The thigh of a walking robot ends in a tongue 40 mm thick, with a 32 mm bore, and the shank's clevis closes round it. This part is the knee's axle: it stays fixed in the tongue and turns in the clevis. Measured from the middle of the tongue, the clevis has a ball bearing on each side, 30 x 42 x 7 mm, from 31 to 38 mm. Between the bearings the clevis is open 38 mm wide, and the axle has to go in through there from one side once the tongue is in place. A hard landing with sideways torque loads one bearing with 3.5 kN. The knee swings through 125°, thousands of times a shift. There are two in each robot and 200 a year.

Since the axle goes in from one side, the diameters have to step down from its collar toward the far end. From the entry side there is a 36 mm collar, which passes the clevis's 38 mm opening and stops against the tongue; then a 32.04 mm seat, pressed into the 32 mm bore; then 31.8 mm, which slides through the bore freely. Both ends have 30.01 mm journals, with shoulders at 31 mm for the bearings' inner rings. The whole axle is 76 mm long.

Steel isn't needed. The load acts 14.5 mm from the tongue's face, 3.5 kN x 14.5 mm = 51 N·m, and the 31.8/22 mm section there sees about 21 MPa. 7075 stands some 500. That also leaves room for a 22 mm bore, which saves about 80 g.

It is drilled and turned from bar. The press seat and the journals are masked for anodising, so the coating doesn't change their fits.

The model, in FreeCAD:

```python
"""Knee axle. Pressed through the tongue up to its collar."""

import FreeCAD as App
import Part
from FreeCAD import Vector


def spin(*corners):
    """Revolves corners (diameter, z) or (diameter, z, chamfer) about Z."""
    points, profile = [Vector(c[0] / 2, 0, c[1]) for c in corners], []
    for k, p in enumerate(points):
        cut = corners[k][2] if len(corners[k]) > 2 else 0
        profile += [p + (points[j % len(points)] - p).normalize() * cut for j in (k - 1, k + 1)] if cut else [p]
    face = Part.Face(Part.makePolygon(profile + profile[:1]))
    return face.revolve(Vector(0, 0, 0), Vector(0, 0, 1), 360)


JOURNAL = 0.01  # of a bearing on its journal, k5
SHANK_X = 40
STEM_X = 20
IDLER_BEARING = (30, 42, 7)
AXLE_D, AXLE_TIGHT = 32, 0.04  # of the knee's axle in the thigh
KNEE_BEARING_X = SHANK_X - 2 - IDLER_BEARING[2]  # inner faces of the knee's two bearings

journal, seat, shoulder, end = IDLER_BEARING[0] + JOURNAL, AXLE_D + AXLE_TIGHT, KNEE_BEARING_X, KNEE_BEARING_X + IDLER_BEARING[2]
axle = spin((22, end, 0.5), (journal, end, 0.5), (journal, shoulder), (33, shoulder), (33, shoulder - 1), (36, shoulder - 1), (36, STEM_X), (seat, STEM_X), (seat, -STEM_X),
            (AXLE_D - 0.2, -STEM_X - 1), (AXLE_D - 0.2, -shoulder, 0.3), (journal, -shoulder), (journal, -end, 0.5), (22, -end, 0.5))

result = axle
Part.show(result)
```
